A small pneumatic arm swings on a rotary table. Between the table's flange and the lift cylinder stands a column, which is to be designed. Heights are from its seat in the flange.

- The flange has a square recess, 25.2 x 25.2 and 3 deep, with corners of 2.1 radius. One M5 screw comes up through its middle and enters the column by 13 mm.
- The lift cylinder lies against the front, with M4 screws on the centreline at 40 and 100 mm. Its upper end is at 115 mm.
- A clip for the vacuum ejector sits on the back with one M4 screw, at 66 mm.
- The arm's head passes overhead at 121.8 mm when it is down.
- If the cup is blocked on its way up, it is held down with 94 N, 98 mm out from the column's axis.
- 60 a year.

A blocked cup bends the column with 94 x 98 = 9.2 N·m. A 25 x 25 slotted profile has a section modulus of about 1,425 mm³, so it sees only about 6.5 N/mm². The recess, not strength, decides its size.

The profile brings a slot on every side. Lift and ejector clip go into front and back with slot nuts, and can be slid to their heights, so the column needs no cross holes. The cylinder's height sets where the cup meets the puck, and there this adjustment is useful.

I saw it to 115 mm, level with the cylinder's end, which leaves almost 7 mm under the head. The core is tapped M5, 16 deep, for the 13 mm of screw. Tipping over the column's front edge, the blocked cup pulls 94 x 85.5 / 12.5 = 640 N on it. The square recess stops it turning. It is 6063-T6, anodised.

The part in OpenSCAD (millimetres):

```openscad
// Arm column.

$fn = 96;

SLOT_W = 6;
SLOT_LIP = 2;
BAR = 25;
BAR_R = 2;
BAR_SLOT_DEPTH = 7;
BAR_ROOM = 15;
BAR_WEB = 2;
BAR_MOUTH = 8;
BAR_CORE = 4.2;
CORE_TAP = 16;
COLUMN_L = 115;
eps = 0.01;

module barrel(d, z0, z1) {
    translate([0, 0, z0])
        cylinder(d = d, h = z1 - z0);
}

module bar_section() {
    face = BAR / 2;
    web = BAR_WEB / sqrt(2);
    floor_y = face - BAR_SLOT_DEPTH;
    lip = face - SLOT_LIP;
    flank = [
        [BAR_MOUTH / 2, face + eps],
        [BAR_MOUTH / 2, face],
        [SLOT_W / 2, face - 0.8],
        [SLOT_W / 2, lip],
        [BAR_ROOM / 2, lip],
        [BAR_ROOM / 2, BAR_ROOM / 2 + web],
        [floor_y - web, floor_y]
    ];

    difference() {
        offset(r = BAR_R)
            square(BAR - 2 * BAR_R, center = true);
        for (a = [0 : 90 : 270])
            rotate(a)
                polygon(concat(
                    [for (i = [len(flank) - 1 : -1 : 0]) flank[i]],
                    [for (p = flank) [-p[0], p[1]]]
                ));
        circle(d = BAR_CORE);
    }
}

module column() {
    difference() {
        linear_extrude(height = COLUMN_L)
            bar_section();
        barrel(5, -eps, CORE_TAP);
    }
}

column();
```
